An air cylinder that pushes with 982 N stands on a welded steel bracket made of an upright plate, 64 mm wide and 12 mm thick, and a 15 mm shelf; this piece stiffens the corner between them, one for each of 12 machines a year. From the corner below the shelf, the plate runs 67 mm down and the shelf 52 mm outward; the reaction acts 64 mm above the corner and bends the shelf's outer end down, while M6 screws hold the plate 29 and 58 mm below the corner, 22 mm to either side of the middle. Two screw heads of 13 mm under the shelf, 20.5 mm out from the corner and 14.5 mm to either side, must stay within reach of a key.

The upright plate is the soft spot. At its upper screws it sees 982 x (64 + 29) = 91 N·m, and 12 mm of steel alone would bend noticeably there. A rib on edge in the middle cures that.

Between the screw heads under the shelf there are 16 mm, so a 10 mm rib leaves 3 mm on each side. It follows the full 67 mm of the plate and the full 52 mm of the shelf. At the upper screws it is still about 43 mm deep, which makes it some seven times as stiff as the plate, and it could carry the whole moment at 30 MPa.

The outer edge runs straight from a 10 mm foot to an 18 mm end, which cuts away steel that would carry little. S235 is laser-cut and welded to both neighbours. A usual 4 mm fillet would run under the screw heads, so on both sides of the rib the weld to the shelf is left out from 12 to 29 mm from the corner.

The part in build123d (millimetres):

```python
"""Die rib. The corner below the shelf lies at y = 73, z = -38, the rib's middle at x = -65; +Y runs outward along the shelf, +Z up."""

from build123d import *

UP = (0, 0, 1)
RIGHT = (1, 0, 0)
REAR = (0, 1, 0)


def about(size, centre=0):
    return centre - size / 2, centre + size / 2


def outline(*corners):
    """A sketch through corners (u, v) or (u, v, radius)."""
    with BuildSketch() as sketch:
        Polygon(*[c[:2] for c in corners], align=None)
        for u, v, *radius in corners:
            if radius and radius[0]:
                fillet(sketch.vertices().sort_by_distance((u, v, 0))[0], radius[0])
    return sketch.sketch


def prism(sketch, axis, span, mode=Mode.ADD):
    """Extrudes a sketch over a span: along X it is drawn in (y, z), along Y in (x, z), along Z in (x, y)."""
    plane, way = {"X": (Plane.YZ, RIGHT), "Y": (Plane.XZ, REAR), "Z": (Plane.XY, UP)}[axis]
    extrude(Pos(Vector(way) * span[0]) * (plane * sketch), span[1] - span[0], dir=way, mode=mode)


SHIFT = 25
NEST_X = -40
DIE_X = NEST_X - SHIFT
REAR_SUPPORT_Y = (46, 61)
DIE_PLATE_Z = (-23, 61)
DIE_SHELF_Z, DIE_SHELF_END, DIE_BACK_Y, DIE_BACK_FOOT, DIE_RIB_T = (-38, DIE_PLATE_Z[0]), 125, (REAR_SUPPORT_Y[1], 73), -105, 10

root, top = DIE_BACK_Y[1], DIE_SHELF_Z[0]
with BuildPart() as part:
    prism(outline((root, top), (root, DIE_BACK_FOOT), (root + 10, DIE_BACK_FOOT), (DIE_SHELF_END, top - 18), (DIE_SHELF_END, top)), "X", about(DIE_RIB_T, DIE_X))

result = part.part
```
